This shaft drives a ball nut along a CNC axis: 3.175 mm balls run on a 16.4 mm circle at 5 mm lead, right hand, bearing at 45°, with 1.5 kN working thrust and 5 kN once in a crash. Measured from the fixed bearing's shoulder, a 12 g5 journal runs 36 mm outward with M12 x 1 on its last 14 mm, then a 10 h6 coupling stub of 15 mm; the other way, a second shoulder at 288 mm starts a 10 g5 journal, 11 mm long, for an 8 mm wide bearing and a DIN 471 size 10 circlip. The nut's bore is 17.2 mm and its wipers' bores 16.4 mm, returning balls pass 8.11 mm from the axis, the nut goes on over the floating end, and 10,000 are needed a year.

The balls need a hard track, while the threads and seats are better soft. C45 allows both: the shaft is turned from bar, the groove chased, and only the raceway induction hardened before the seats are ground.

The groove is a Gothic arch with 1.667 mm flanks, 0.525 of the ball, so a ball bears on one flank in either direction. Setting the arch at 38° in the axial section gives 45° on the slanted helix. The crests are 16 mm across, which leaves 0.11 mm under a returning ball, and are rounded at 0.5 mm.

The groove's root is 13.2 mm in diameter, larger than both journals, so the tool runs out freely at each end and the nut can be threaded on. Undercuts 2 mm wide and 0.2 mm deep free the grinding wheel at both shoulders. The circlip groove starts 8 mm from its shoulder, right behind the bearing. In a crash the M12 x 1 thread root, about 91 mm², sees 5,000 / 91 = 55 MPa.

The model, in build123d:

```python
"""Screw shaft."""

import math
from build123d import *

LEAD = 5
BALL_D = 3.175  # 1/8 inch
BALL_CIRCLE = 16.4
ARCH_R = 0.525 * BALL_D  # each flank of the Gothic arch
CONTACT = 38  # in a section along the axis; on the slanted helix a ball then bears at 45 degrees
BALL_PLAY = 0.006  # on each flank; the grade of the balls sets it at assembly
SCREW_D, SCREW_L = 16, 288
CREST_R = 0.5
JOURNAL_D, JOURNAL_L = 12, 36  # g5: screw end 12, for a BK12 or FK12 support
STUB_D, STUB_L = 10, 15  # h6, for the coupling
TAIL_D, TAIL_L = 10, 11  # g5, for the 6000 bearing of a BF12 support
CLIP_D, CLIP_W, CLIP_AT = 9.6, 1.15, 8  # groove for a circlip DIN 471 - 10
CENTRE_D, CENTRE_L = 3, 2.6  # 60 degree centre hole in the floating end
END_CHAMFER, THREAD_CHAMFER = 0.5, 0.7
UNDERCUT_R, UNDERCUT_T, UNDERCUT_W, UNDERCUT_RAMP = 0.4, 0.2, 2, 0.75  # DIN 509 - E 0.4 x 0.2 at both bearing shoulders
NUT_AT = 213  # along the shaft
FIRST_SLOT = 16
TRACK_R = BALL_CIRCLE / 2
GROOVE_AT = FIRST_SLOT - LEAD / 2  # a place where the nut's groove crosses +X


def groove_section(land_d, shoulder_r, gap=0):
    """Gothic arch with rounded shoulders, open toward the land and smaller by the gap; x is the radius, y runs along the axis."""
    side = 1 if land_d < BALL_CIRCLE else -1
    offset = ARCH_R - BALL_D / 2 - BALL_PLAY
    mouth = land_d / 2 + side * (gap + 0.02)
    with BuildSketch() as section:
        for way, mode in ((1, Mode.ADD), (-1, Mode.INTERSECT)):
            centre = (TRACK_R + side * offset * math.cos(math.radians(CONTACT)), way * offset * math.sin(math.radians(CONTACT)))
            with Locations(Location(centre, 90 - 90 * side)):
                Circle(ARCH_R - gap, mode=mode)
        with Locations((mouth + side * ARCH_R, 0)):
            Rectangle(2 * ARCH_R, 0.95 * LEAD)
        fillet([v for v in section.vertices() if abs(v.X - mouth) < 1e-6 and abs(v.Y) < ARCH_R], shoulder_r + gap)
    return section.face()


def coil(section, through, start=0, end=360):
    """The section, swept from one angle to another along the helix that crosses +X at z = through."""
    helix = Helix(LEAD, LEAD * (end - start) / 360, TRACK_R, mode=Mode.PRIVATE)
    return Location((0, 0, through + LEAD * start / 360), start) * Solid.sweep(Plane.XZ * section, helix, is_frenet=True)


def groove_turns(section, through, low, high):
    """Single turns of that helix, from below low to above high."""
    turn = coil(section, through)
    return [Pos(0, 0, k * LEAD) * turn for k in range(math.floor((low - through) / LEAD - 0.5), math.ceil((high - through) / LEAD + 0.5))]


crest, journal, stub, tail = SCREW_D / 2, JOURNAL_D / 2, STUB_D / 2, TAIL_D / 2
low, high = -JOURNAL_L - STUB_L, SCREW_L + TAIL_L
fixed, floating = ([(r - UNDERCUT_T, z), (r - UNDERCUT_T, z + way * (UNDERCUT_W - UNDERCUT_RAMP)), (r, z + way * UNDERCUT_W)]
                   for r, z, way in ((journal, 0, -1), (tail, SCREW_L, 1)))
turns = groove_turns(groove_section(SCREW_D, CREST_R), NUT_AT + GROOVE_AT, 0, SCREW_L)
with BuildPart() as shaft:
    with BuildSketch(Plane.XZ) as outline:
        Polygon((0, low), (stub, low), (stub, -JOURNAL_L), (journal, -JOURNAL_L), *fixed[::-1], (crest, 0),
                (crest, SCREW_L), *floating, (tail, high), (CENTRE_D / 2, high), (0, high - CENTRE_L), align=None)
        for corner in ((stub, low), (crest, 0), (crest, SCREW_L), (tail, high)):
            chamfer(outline.vertices().sort_by_distance(corner)[0], END_CHAMFER)
        chamfer(outline.vertices().sort_by_distance((journal, -JOURNAL_L))[0], THREAD_CHAMFER)
        fillet([outline.vertices().sort_by_distance(corner)[0] for corner in (fixed[0], floating[0])], UNDERCUT_R)
    revolve(axis=Axis.Z)
    with BuildSketch(Plane.XY.offset(SCREW_L + CLIP_AT)):
        Circle(TAIL_D)
        Circle(CLIP_D / 2, mode=Mode.SUBTRACT)
    extrude(amount=CLIP_W, mode=Mode.SUBTRACT)
    # The groove, rolled in large works, is chased on the lathe
    add(turns[::2], mode=Mode.SUBTRACT)
    add(turns[1::2], mode=Mode.SUBTRACT)

result = shaft.part
```
